- The part: the pull rod inside a spring cartridge that holds two robot forearms together. It barely slides in normal running, but rubs slightly for years, without oil.
- Datum: the pin of the fork that it pulls. The fork's face is 23 mm away, with an M5 thread 7 mm deep.
- It runs through a 6 mm hole in an aluminium cap, from 24.5 to 29 mm at rest.
- The compression spring stands on the cap's inner floor, at 29 mm. It is 12 mm inside, 16 outside and 41.5 long at rest, and pushes with 145 N.
- The barrel round it has a 16.6 mm bore that ends at 74.5 mm.
- When the forearms are knocked apart, the travel must stop at 12 mm, where the spring pushes with 210 N.
- 1,800 a year.

Dry sliding in a plain hole decides the material: 420 stainless, turned and then hardened, resists both wear and splashes.

The stem is 5.88 mm across, which gives 0.12 mm of play in the cap. At the far end a head, 16.4 mm across and 2.5 thick, takes the spring 70.5 mm from the pin and guides the rod in the barrel. It stops 1.5 mm short of the barrel's floor.

Between them the rod thickens to 11 mm. This does two jobs. It keeps the spring straight from inside, with 0.5 mm of room all round. Its shoulder, 41 mm from the pin, also meets the cap's floor after exactly 12 mm of travel, so the spring is never driven solid.

The M5 end has a 3.8 mm relief behind the thread, the weakest section, with 19 MPa at 210 N.

CAD program (build123d, mm):

```python
"""Spring plunger. The pin of the fork that it pulls is at z = -50, and z rises toward the head; z = 0 is midway between the cartridge's two fork pins."""

import math
from collections import namedtuple
from types import SimpleNamespace
from build123d import *

PITCH = {2.5: 0.45, 3: 0.5, 4: 0.7, 5: 0.8, 6: 1, 8: 1.25, 10: 1.5}
LEAD = 0.5
BALL_X = 50
FORK_THROAT = 16
FORK_L = 23
FORK_M = 5
FORK_SEAT = BALL_X - FORK_L
BARREL_BORE = 16.6
BARREL_MOUTH = -21
PLUNGER_D, PLUNGER_HEAD_T, SPREAD = 6, 2.5, 12  # SPREAD is the travel to the stop; a forearm comes off its ball joint after 9.5, which takes 200 N
SPRING = SimpleNamespace(wire=2, outer=16, coils=11, free=68.5, fitted=41.5)  # 5.4 N/mm: 145 N at rest, 210 N at the stop
PLUNGER_HEAD = BARREL_MOUTH + SPRING.fitted


def land(d, z0, z1, first=0.0, last=0.0):
    """A diameter from z0 to z1, with a chamfer at either end (negative in a bore)."""
    r = d / 2
    return ([(r - first, z0)] if first else []) + [(r, z0 + abs(first)), (r, z1 - abs(last))] + ([(r - last, z1)] if last else [])


Outline = namedtuple("Outline", "outside inside", defaults=((),))
FORK_THREAD = (FORK_SEAT + 1.5, BALL_X - FORK_THROAT)
PLUNGER = Outline(land(FORK_M, -FORK_THREAD[1], -FORK_THREAD[0], LEAD) + land(3.8, -FORK_THREAD[0], -FORK_SEAT) + land(PLUNGER_D - 0.12, -FORK_SEAT, BARREL_MOUTH + SPREAD)
                  + land(11, BARREL_MOUTH + SPREAD, PLUNGER_HEAD, LEAD) + land(BARREL_BORE - 0.2, PLUNGER_HEAD, PLUNGER_HEAD + PLUNGER_HEAD_T))


def turn(outside, inside=(), mode=Mode.ADD):
    """Revolves an outline about z, less its bore."""
    for outline, how in ((outside, mode), (inside, Mode.SUBTRACT))[:1 + bool(inside)]:
        points = [(0, outline[0][1]), *outline, (0, outline[-1][1]), (0, outline[0][1])]
        with BuildSketch(Plane.XZ, mode=Mode.PRIVATE) as half:
            with BuildLine():
                for a, b in zip(points, points[1:]):
                    if len(b) == 3:
                        RadiusArc(a[:2], b[:2], -b[2])
                    elif math.dist(a[:2], b) > 1e-6:
                        Line(a[:2], b)
            make_face()
        revolve(half.sketch, Axis.Z, mode=how)


def pilot(hole):
    """Diameter and depth of the drill that goes before a tap or reamer."""
    if hole.kind == "tap":
        return math.ceil(round(10 * (hole.d - PITCH[hole.d]), 3)) / 10, hole.depth + 3 * PITCH[hole.d]
    return (round(hole.d - 0.2, 1), hole.depth + 1) if hole.kind == "ream" else (hole.d, hole.depth)


def drill(holes):
    for h in holes:
        r, deep = h.d / 2, h.depth
        steps = [(r, 0), (r, deep)]
        if h.sink:
            steps[:1] = [(h.sink / 2, 0), (r, h.sink / 2 - r)]
        if h.bore:
            steps[:1] = [(h.bore[0] / 2, 0), (h.bore[0] / 2, h.bore[1]), (r, h.bore[1])]
        if h.kind in ("tap", "ream") and not h.through:
            r, deep = pilot(h)[0] / 2, pilot(h)[1]
            steps += [(r, h.depth), (r, deep)]
            deep += 0.36 * r
        half = Face(Wire.make_polygon([(0, 0, 0), *((x, 0, z) for x, z in steps), (0, 0, deep)]))
        add(Plane(h.at, z_dir=h.along) * Solid.revolve(half, 360, Axis.Z), mode=Mode.SUBTRACT)


outline = PLUNGER
holes = ()

with BuildPart() as piece:
    turn(*outline)
    drill(holes)

result = piece.part
```
